A rail carriage straddles its track. This part forms the trough through which the track runs, and keeps rain out of the electrical spaces on both sides. 60 a year.

Datum: mid-length and mid-width of the carriage, at its floor's underside.

- It joins end walls 207.6 mm apart inside. Their opening is 75 mm wide, from 122 mm up; their tops are at 202 mm.
- Guide blocks stand on the trough's floor, each on two M4 clinch nuts (5.4 mm holes) at 76 mm fore or aft, 12 mm to each side.
- Near side: two 28 mm bearing housings pass through at 60 mm fore and aft, 170 mm up. Each has three M4 press-in studs on a 44 mm circle, at 30°, 150° and 270°. A 3 mm steel plate backs this side.
- Far side: four M4 press-in studs at 40 mm fore and aft, 138 and 186 mm up.
- Each top cover needs a sealed edge and two M4 rivet nuts (6 mm holes), 94 mm fore and aft, 49 mm out.
- Wheels carry 112 N.

One folded sheet makes floor, walls and cover seats, so there is no seam along the trough to leak. I use 1.2 mm DC01, which welds to the end walls and takes powder coat. The backing plate shares the wheel loads, so the whole trough need not be thicker.

The walls rise 80 mm from a floor only 75 mm wide. A straight punch would foul them, so the U is folded under a gooseneck punch. Before that, the tops are turned outward to 57 mm from the middle. These flanges carry the covers' foam and rivet nuts, and stiffen the walls.

The near wall has 28.4 mm holes for the housings, 0.4 mm over their barrels, which leaves room for the powder coat. Studs and clinch nuts need plain round holes, which the laser cuts in the flat blank. The long free edges are broken by 0.3 mm before coating.

The model, in CadQuery:

```python
"""Slot channel."""

import math
import cadquery as cq

CLINCH_HOLE = 5.4
RIVET_NUT_HOLE = 6
BODY_L = 210
BODY_H = 202
SHEET, SHEET_R = 1.2, 1.5
EDGE_BREAK = 0.3  # on the shell's free cut edges
SLOT_W, SLOT_Z = 75, 122
TOP_SCREW_X, TOP_SCREW_Y, CHANNEL_EDGE = 94, 49, 57  # hold each cover's top down on a flange of the slot's wall
RAIL_TOP = 150
WHEEL_D, WHEEL_X = 40, 60
AXLE_Z = RAIL_TOP + WHEEL_D / 2
HOUSING_D = 28
HOUSING_PLAY = 0.4
HOUSING_PCD = 44
STUD_ANGLES = (30, 150, 270)
PULLEYS = [(WHEEL_X, AXLE_Z), (-WHEEL_X, AXLE_Z)]
GUIDE_X = 16
GUIDE_SCREW_Y = 12
BOARD_PLATE_STUDS = [(x, z) for x in (-40, 40) for z in (138, 186)]


def polar(r, angle):
    return r * math.cos(math.radians(angle)), r * math.sin(math.radians(angle))


def round_bends(body, corners, r):
    """Round the long edges at these (y, z) corners and at their mirror images."""
    edges = [
        body.edges(cq.selectors.NearestToPointSelector((0, side * y, z))).val()
        for side in (1, -1)
        for y, z in corners
    ]
    return body.newObject(edges).fillet(r)


def holes(plane, d, places, depth):
    """Round holes that reach depth to each side of the plane."""
    return plane.pushPoints(places).circle(d / 2).extrude(depth, both=True)


def level(z):
    return cq.Workplane("XY", origin=(0, 0, z))


def across(y):
    """The plane at y, with x and z as its coordinates. It faces -Y."""
    return cq.Workplane("XZ", origin=(0, y, 0))


HOUSING_STUDS = [(x + dx, AXLE_Z + dz) for x in (WHEEL_X, -WHEEL_X) for dx, dz in (polar(HOUSING_PCD / 2, a) for a in STUD_ANGLES)]
GUIDE_SCREWS = [(side * (WHEEL_X + GUIDE_X), y) for side in (1, -1) for y in (-GUIDE_SCREW_Y, GUIDE_SCREW_Y)]
TOP_SCREWS = [(side * TOP_SCREW_X, -TOP_SCREW_Y) for side in (-1, 1)]  # of the near cover

y, z, top = (SLOT_W + SHEET) / 2, SLOT_Z - SHEET / 2, BODY_H - SHEET / 2

# the section's right half, from the slot's floor round the flange to the underside
half = [
    (SLOT_W / 2, SLOT_Z),
    (SLOT_W / 2, BODY_H),
    (CHANNEL_EDGE, BODY_H),
    (CHANNEL_EDGE, BODY_H - SHEET),
    (SLOT_W / 2 + SHEET, BODY_H - SHEET),
    (SLOT_W / 2 + SHEET, SLOT_Z - SHEET),
]
outline = half + [(-py, pz) for py, pz in reversed(half)]

channel = cq.Workplane("YZ").polyline(outline).close().extrude(BODY_L / 2 - SHEET, both=True)
channel = round_bends(channel, [half[0], half[4]], SHEET_R)
channel = round_bends(channel, [half[1], half[5]], SHEET_R + SHEET)
channel = channel.faces("<Y or >Y").edges("|X").chamfer(EDGE_BREAK)

channel = (
    channel
    .cut(holes(level(top), RIVET_NUT_HOLE, [(sx, side * sy) for side in (1, -1) for sx, sy in TOP_SCREWS], SHEET))
    .cut(holes(across(-y), HOUSING_D + HOUSING_PLAY, PULLEYS, SHEET))
    .cut(holes(across(-y), 4, HOUSING_STUDS, SHEET))
    .cut(holes(across(y), 4, BOARD_PLATE_STUDS, SHEET))
    .cut(holes(level(z), CLINCH_HOLE, GUIDE_SCREWS, SHEET))
)

result = channel
```
